The rear of a drone's body needs a cross frame that steadies the tube carrying the pusher propeller. Heights and sides are measured from that tube's axis.
- The tube is 35 mm outside and passes through lengthwise. It brings 120 N sideways, a share of 125 N of thrust, and 7 N m of twist.
- The thin body skin is bonded round the frame. Its inside is an oval about 235 wide, from 52 above to 138 below.
- Two upright lengthwise plates, 4 thick, stand 90 to each side. Each has a slot open at the top, whose floor lies 40 below the axis.
- Strips 30 wide and 1 thick run inside the skin, at top and bottom centre.
- A cable bundle 18.5 wide passes 70 below the axis.
- The inside of the body is damp at times.
- 30 a year; every gram counts.

The side load and the twist lie in the frame's own plane, and the thrust across it is small, so a flat sheet does it. I take 3 mm birch plywood, laser cut and varnished: light, easy to bond, and no tooling for 30 a year. The tube bears on 35 x 3 mm, so 120 N gives 1.1 N/mm².

The outline follows the skin's inside, less a bond line. Two slots 4.3 wide open downward from 40 below the axis, so the frame drops over the lengthwise plates and locates itself. The tube's hole is 35.3, which leaves 0.15 all round for glue. The cables get a 24 mm hole. Notches 31 wide at top and bottom clear the strips.

Two 40 mm holes beside the tube take out weight. They sit 52 out and 10 below the axis, which leaves 15 mm of wood round the tube's hole, where the load enters.

CAD program (CadQuery, mm):

```python
"""Tail frame. The sheet lies in XY, Y up and centred on its thickness; the tube's axis is at X = 0, Y = 560.

ARM_D is also the diameter of this frame's tube.
"""

import math
import cadquery as cq


def sin(degrees):
    return math.sin(math.radians(degrees))


def cos(degrees):
    return math.cos(math.radians(degrees))


CROWN, NOSE_Y, TAIL_Y, THRUST_Z = 638, -910, 1040, 560
POD = [(NOSE_Y, 436, 9, 429, 3, 1, 8, 6, 422, 1),
       (-900, 450, 32, 429, 6, 1, 27, 20, 412, 1),
       (-870, 475, 61, 430, 8, 1, 50, 38, 403, 1),
       (-810, 510, 92, 435, 9, 1, 74, 60, 395, 0.9),
       (-740, 541, 115, 442, 10, 1, 97, 84, 370, 0.4),
       (-670, 565, 131, 451, 11, 0.9, 116, 105, 321, 0.1),
       (-590, 588, 146, 462, 12, 0.8, 136, 127, 286, 0),
       (-500, 608, 160, 477, 13, 0.7, 151, 141, 272, 0),
       (-390, 625, 174, 496, 14, 0.55, 156, 145, 270, 0),
       (-280, 635, 191, 516, 18, 0.35, 157, 145, 270, 0),
       (-220, CROWN, 209, 531, 26, 0.2, 157, 145, 270, 0),
       (-140, CROWN, 215, 535, 27, 0.1, 157, 145, 270, 0),
       (-20, CROWN, 215, 529, 22, 0.05, 157, 145, 270, 0),
       (100, CROWN, 206, 518, 9, 0, 157, 145, 270, 0),
       (180, CROWN, 192, 516, 8, 0.1, 157, 145, 270, 0),
       (280, CROWN, 168, 515, 12, 0.4, 156, 144, 272, 0),
       (400, 632, 157, 514, 18, 0.7, 154, 141, 298, 0.1),
       (540, 622, 149, 516, 22, 0.9, 147, 133, 345, 0.25),
       (700, 613, 117, 530, 20, 1, 114, 101, 424, 0.7),
       (860, 607, 78, 548, 14, 1, 76, 66, 486, 0.95),
       (TAIL_Y, THRUST_Z + 42, 42, THRUST_Z, 8, 1, 41, 35, THRUST_Z - 42, 1)]
BELLY_VEE = 0.05  # the belly's rise toward the bilge is the side shells' draft
POD_WALL = 1
POD_BOND = 0.18
POD_ROOM = POD_WALL + POD_BOND
COVER_Z, COVER_TILT = 446, 7  # the cover parts just above the chine, on a plane that rises aft
STRIP_WIDTH = 30
STRIP_T = 1
PLY, LIGHT_PLY, KEEL_X, SLOT_PLAY = 4, 3, 90, 0.3  # keels and leg frames; the other bulkheads
ARM_D = 35
PUSH_LEAD_Z, PUSH_LEAD_HOLE = 490, 24  # height and diameter of the hole for the pusher drive's cables
COVER = cq.Plane((0, NOSE_Y, COVER_Z), (1, 0, 0), (0, -sin(COVER_TILT), cos(COVER_TILT)))  # the pod's shells are drawn from this plane

POD_RATES = [[(v - u) / (b[0] - a[0]) for u, v in zip(a, b)] for a, b in zip(POD, POD[1:])]
POD_SLOPES = [POD_RATES[0], *([2 * p * q / (p + q) if p * q > 0 else 0 for p, q in zip(a, b)] for a, b in zip(POD_RATES, POD_RATES[1:])), POD_RATES[-1]]
POD_STATIONS = [NOSE_Y + (TAIL_Y - NOSE_Y) * (k / 69) ** 1.6 for k in range(70)]
POD_SPANS = 11  # of the curve from crown to keel


def pod_net(y):
    """The control points of the half section at y, on fair lines through the rows."""
    k = min(max(sum(row[0] <= y for row in POD) - 1, 0), len(POD) - 2)
    h = POD[k + 1][0] - POD[k][0]
    t = (y - POD[k][0]) / h
    _, crown, wide, chine, edge, full, flank, bilge, keel, oval = (
        (1 + 2 * t) * (1 - t) ** 2 * a + t * (1 - t) ** 2 * h * p + t * t * (3 - 2 * t) * b + t * t * (t - 1) * h * q
        for a, b, p, q in zip(POD[k], POD[k + 1], POD_SLOPES[k], POD_SLOPES[k + 1]))
    dome, pit = crown - chine - edge, chine - edge - 0.4 * (wide - flank)
    upper = [(0, crown + 0.025 * dome), (0.36 * wide, crown - 0.05 * dome), ((0.64 + 0.04 * full) * wide, crown - (0.56 - 0.3 * full) * dome),
             ((0.82 + 0.08 * full) * wide, crown - (0.95 - 0.33 * full) * dome), (wide, chine + edge), (wide, chine - edge)]
    tub = [(flank, pit), (0.9 * flank + 0.1 * bilge, 0.8 * pit + 0.2 * keel), (0.2 * flank + 0.8 * bilge, 0.15 * pit + 0.85 * keel),
           (bilge, keel + BELLY_VEE * bilge), (0.6 * bilge, keel + 0.6 * BELLY_VEE * bilge), (0, keel - 0.2 * BELLY_VEE * bilge)]
    bowl = [(wide * cos(a), chine - edge - (chine - edge - keel) * sin(a)) for a in range(15, 91, 15)]
    half = upper + [(p[0] + oval * (q[0] - p[0]), p[1] + oval * (q[1] - p[1])) for p, q in zip(tub, bowl)]
    return [(-x, z) for x, z in half[2:0:-1]] + half + [(-x, z) for x, z in half[-2:-4:-1]]


def pod_point(y, u, wall=0):
    """A point of the skin at y, u spans down from the crown, or of the face that lies wall inside it."""
    k, t = math.floor(u), u % 1
    shares = ((1 - t) ** 3, 3 * t ** 3 - 6 * t * t + 4, -3 * t ** 3 + 3 * t * t + 3 * t + 1, t ** 3)
    net = pod_net(y)[k + 1:k + 5]
    x, z = (sum(share * p[i] for share, p in zip(shares, net)) / 6 for i in (0, 1))
    if not wall:
        return cq.Vector(x, y, z)
    inward = pod_inward(y, u)
    return cq.Vector(x, y, z) + cq.Vector(inward.x, 0, inward.z) * (wall / (1 - inward.y ** 2))


def pod_inward(y, u):
    return (pod_point(y + 0.5, u) - pod_point(y - 0.5, u)).cross(pod_point(y, u + 0.01) - pod_point(y, u - 0.01)).normalized()


def pod_ring(y, wall):
    half = [pod_point(y, k / 3, wall) for k in range(3 * POD_SPANS + 1)]
    return [cq.Vector(-p.x, p.y, p.z) for p in half[:0:-1]] + half[:-1]


def closed_curve(points):
    return cq.Wire.assembleEdges([cq.Edge.makeSpline(points, periodic=True, parameters=[float(i) for i in range(len(points) + 1)])])


def pod_body(wall):
    """The room inside a wall of the pod, as one solid."""
    stations = [y for y in POD_STATIONS if y >= NOSE_Y + 3 * wall]
    rings = [closed_curve([COVER.toLocalCoords(p) for p in pod_ring(y, wall)]) for y in stations]
    return cq.Solid.makeLoft(rings).moved(cq.Location(COVER))


def pod_section(body, y):
    """The room for a frame at y, in the frame's own axes."""
    sheet = cq.Face.makePlane(3000, 3000, (0, y, 0), (0, -1, 0))
    plane = cq.Plane((0, y, 0), (1, 0, 0), (0, -1, 0))
    return plane.toLocalCoords(body.intersect(sheet).Faces()[0])


def span_where(passed, low, high):
    """The place between two spans from which on a test holds."""
    for _ in range(20):
        middle = (low + high) / 2
        low, high = (low, middle) if passed(middle) else (middle, high)
    return low


def belly_at(y, wall, x):
    """The height of the belly's inside at x."""
    return pod_point(y, span_where(lambda u: pod_point(y, u, wall).x < x, 5, POD_SPANS), wall).z


y, cross, t = 690, 520, LIGHT_PLY
top = pod_point(y, 0, POD_ROOM).z
belly = belly_at(y + t / 2, POD_ROOM + STRIP_T + 0.5, STRIP_WIDTH / 2)

room = pod_body(POD_ROOM)
outline = pod_section(room, y - t / 2).intersect(pod_section(room, y + t / 2)).Faces()[0]
bulkhead = cq.Workplane(obj=cq.Solid.extrudeLinear(outline, cq.Vector(0, 0, t))).translate((0, 0, -t / 2))

openings = (
    cq.Workplane("XY")
    .pushPoints([(-KEEL_X, cross - 150), (KEEL_X, cross - 150)])
    .rect(PLY + SLOT_PLAY, 300)
    .moveTo(0, THRUST_Z)
    .circle((ARM_D + SLOT_PLAY) / 2)
    .moveTo(0, PUSH_LEAD_Z)
    .circle(PUSH_LEAD_HOLE / 2)
    .moveTo(0, top - STRIP_T - 3 + 5)  # for the back's strip
    .rect(STRIP_WIDTH + 1, 10)
    .pushPoints([(-52, THRUST_Z - 10), (52, THRUST_Z - 10)])
    .circle(20)
    .moveTo(0, belly - 5)  # for the belly's strip
    .rect(STRIP_WIDTH + 1, 10)
    .extrude(t, both=True)
)

result = bulkhead.cut(openings)
```
